Dust from a ceiling grinder leaves its hood by a flexible hose. This part connects the two.

1. The hood's side wall is upright 1.5 mm aluminium, 64 mm high, with a round 35 mm hole centred 30 mm below its top edge. Inside, a level 12 mm plate lies with its edge against the wall, its top 48 mm below the same edge.
2. The hose must leave at 45° below the horizontal, straight out from the wall, so that it doesn't kink as the head moves.
3. A rubber cuff with a 38 mm bore pushes 20 mm onto the part and is clamped there.
4. About 30 litres of dusty air pass each second; no ledge may narrow the 35 mm way.
5. A snagged hose may pull with 100 N.
6. The joint to the hood must be airtight and permanent.

Make 100 a year.

A piece of standard tube with one slanted cut meets all of this, once the hood's wall and plate are cut to suit it for the clear way of point 4. Tube of 38 outside fits the cuff directly, and its 35 bore is as wide as the hole in the wall. Air moves through it at 0.030 / 0.00096 = 31 m/s, fast enough to carry grit.

The 45° mitre sets the hose's angle without a bend. It stretches the tube's end to an oval 54 high, which still fits on the 64 wall with a weld round it.

The bore's mouth becomes an oval too, 35 wide and 35 / cos 45° = 49.5 high, but the hole in the wall is round. The wall covers 7 of the mouth above and below, and the hole's lower lip leaves only (17.5 + 24.7) / √2 = 30 of the 35 way. So the hood's designer is asked to cut the hole out to the same oval before the tube is welded on, and to bevel its upper edge at 45° through the sheet, wider inside; left square, that edge would stand 1.5 / √2 = 1 into the way. The bore's lower side, carried on inward, meets the plate's edge 24.7 - 1.5 - 18 = 5.2 below its top. The plate's designer is therefore asked to bevel its upper edge by 6 at 45° over the hole's width, which leaves 5 of the edge against the wall below the hole. With these cuts the tube's bore runs on into the hood at its full 35.

Length comes from the cuff. The axis measures 45 from the wall, so the short side is 45 - 19 = 26, enough for 20 of grip and a little room for the weld. A 100 N pull at the end bends the tube to only 3 MPa.

It is sawn from 6061, which welds to the aluminium hood. A moulded elbow would need a tool and a sealed joint for 100 a year.

CAD program (CadQuery, mm):

```python
"""Hose port, drawn upright along its own axis.

The origin is the centre of the wall's hole, on the wall's outer face; z runs out along the hose.
The long side, at +x, is uppermost on the hood.
"""

import cadquery as cq

SPIGOT_D = 38
PORT_D = SPIGOT_D
PORT_L = 45
PORT_DROOP = 45


def make_hose_port():
    tube = (
        cq.Workplane("XY", origin=(0, 0, -PORT_D))
        .circle(PORT_D / 2)
        .circle((PORT_D - 3) / 2)
        .extrude(PORT_D + PORT_L)
    )
    below_wall = (
        cq.Workplane("XY")
        .transformed(rotate=(0, PORT_DROOP, 0))
        .rect(4 * PORT_D, 4 * PORT_D)
        .extrude(-2 * PORT_D)
    )
    return tube.cut(below_wall)


result = make_hose_port()
```
